- Job: carries a small robot arm on benches and stands that have M8 holes.
- Datum: the arm's vertical axis; angles from one reference direction.
- Arm's foot: 128 mm across, on top. Four M6 screws on a 110 mm circle at 45°, 135°, 225° and 315° reach 9 mm below the foot's face. Two 5 mm dowels on the same circle, at 90° and 270°, must stay in this part when the arm is lifted off.
- M8 screws from above: four on 180 mm from 7°, four on 148 mm from 42°, four on 356 mm from 80°, six on 420 mm from 43°, evenly spaced.
- Underside lies flat on the bench; nothing may stick out there.
- Load: 130 N of weight, and up to 100 N m of tipping in a sudden stop.
- Room: 500 mm across.
- Dry workshop; people touch the edges.
- 2,500 a year.

All the hole patterns lie in one plane, so a flat disc does the job. It is 440 mm across, which leaves 5.5 mm of metal outside the holes on the 420 mm circle.

The M6 screws set the thickness. They reach 9 mm down, 1.5 times their diameter, which is sound in 6061-T6; 10 mm of plate keeps their ends 1 mm clear of the bench. In a 100 N m stop, tipping about the foot's edge, the two far screws share 100 / 0.103 = 970 N, about 490 N each.

Outline and 9 mm clearance holes are laser-cut, since M8 screws forgive a rough edge. The dowels don't: their holes are reamed to 4.98 mm for a press fit, in the same jig that places the M6 threads. The top edges get a 0.5 mm chamfer for people's hands. The lower edges get the same: the laser leaves them sharp and burred, and hands meet them when the disc is lifted or overhangs a stand. Underneath, the chamfer also keeps the laser's burrs off the bench. The disc weighs about 4.1 kg.

CAD program (build123d, mm):

```python
"""Mounting plate."""

from build123d import *

FOOT_TURN = -105
CLEAR = {2: 2.4, 2.5: 2.9, 3: 3.4, 4: 4.5, 5: 5.5, 6: 6.6, 8: 9}
TIGHT = 0.02
EDGE_BREAK = 0.5
PLATE_D, PLATE_T = 440, 10
PLATE_HOLES = [(90, 4, -8), (74, 4, 27), (178, 4, 65), (210, 6, 58)]  # for the M8 screws: radius, count, and a first angle to which plate_holes adds 105 degrees
FOOT_PCD = 110
FOOT_PIN_D = 5
CUT = Mode.SUBTRACT


def circle_of(count, radius, z, first=0):
    return [Rot(0, 0, first + k * 360 / count) * Pos(radius, 0, z) for k in range(count)]


def foot_bolts(z):
    return circle_of(4, FOOT_PCD / 2, z, 45)


def foot_pins(z):
    return circle_of(2, FOOT_PCD / 2, z, 90)


def plate_holes(radius, count, first):
    return circle_of(count, radius, 0, first - FOOT_TURN)


with BuildPart() as plate:
    with BuildSketch():
        Circle(PLATE_D / 2)
        for pattern in PLATE_HOLES:
            with Locations(*plate_holes(*pattern)):
                Circle(CLEAR[8] / 2, mode=CUT)
        with Locations(*foot_pins(0)):
            Circle((FOOT_PIN_D - TIGHT) / 2, mode=CUT)
    extrude(amount=PLATE_T)
    chamfer(plate.edges().filter_by(GeomType.CIRCLE), EDGE_BREAK)  # on both faces
    with Locations(*foot_bolts(PLATE_T)):
        Hole(3)

result = plate.part
```
